- Where: the front of a small robot's shin, over the open window of a servo mount.
- What for: to keep fingers and loose leads out, and to brace the mount round its window.
- The mount's face is 28 mm high and 46 across the leg. Distances across are from its inboard edge.
- Window: 17 mm high, from 10.5 to 33.5 across.
- Threads: six M2.5, at 8 and 36 mm across; at each, one at mid-height and one 10.5 above and below.
- Above and below the face, two neighbouring plates stand 1.5 mm proud of it, 28 mm apart.
- Load: knocks when the robot, 37 N, falls forward.
- 20 a year.

Two proud plates leave a shallow tray 28 mm high, so the cover is a flat plate that drops into it. At 27.8 mm high it has 0.1 mm of play to each. In 1.5 mm sheet it finishes flush with them.

Across the leg it runs from 4 to 40 mm, which is 4 mm past each row of threads and well past the window. I use all six threads. Screwed on both sides of the opening, the plate resists the mount's frame going out of square, which a loose lid would not.

It is laser-cut from 5052, with clearance holes of 2.9 mm and corners of 2 mm radius. There is no bend, so it is the same on both legs.

The part in build123d (millimetres):

```python
"""Shin cover, drawn on its side: x runs along its height, from mid-height; y runs across the leg, from the mount's inboard edge; z = 0 lies on the mount."""

from build123d import *

SHEET = 1.5
M2, M25, M3 = 2, 2.5, 3
FREE = {M2: 2.4, M25: 2.9, M3: 3.4}  # clearance holes
CORNER = 2
BLOCK_W = 28
HALF = BLOCK_W / 2
FACE_Z = (4, 28)
FACE_Y = 10.5
TALL_FACE_Z = (8, 36)
SHIN_FACE = [(y, z) for y in (-FACE_Y, 0, FACE_Y) for z in TALL_FACE_Z]


def pierce(points, d):
    """Holes in the sketch of a plate."""
    with Locations(*points):
        Circle(d / 2, mode=Mode.SUBTRACT)


def panel(u0, u1, v0, v1, r=0, mode=Mode.ADD):
    """A rectangle between four lines of a sketch, with corners of radius r."""
    with Locations(((u0 + u1) / 2, (v0 + v1) / 2)):
        if r:
            RectangleRounded(abs(u1 - u0), abs(v1 - v0), r, mode=mode)
        else:
            Rectangle(abs(u1 - u0), abs(v1 - v0), mode=mode)


with BuildPart() as cover:
    with BuildSketch():
        panel(0.1 - HALF, HALF - 0.1, TALL_FACE_Z[0] - FACE_Z[0], TALL_FACE_Z[1] + FACE_Z[0], CORNER)
        pierce(SHIN_FACE, FREE[M25])
    extrude(amount=SHEET)

result = cover.part
```
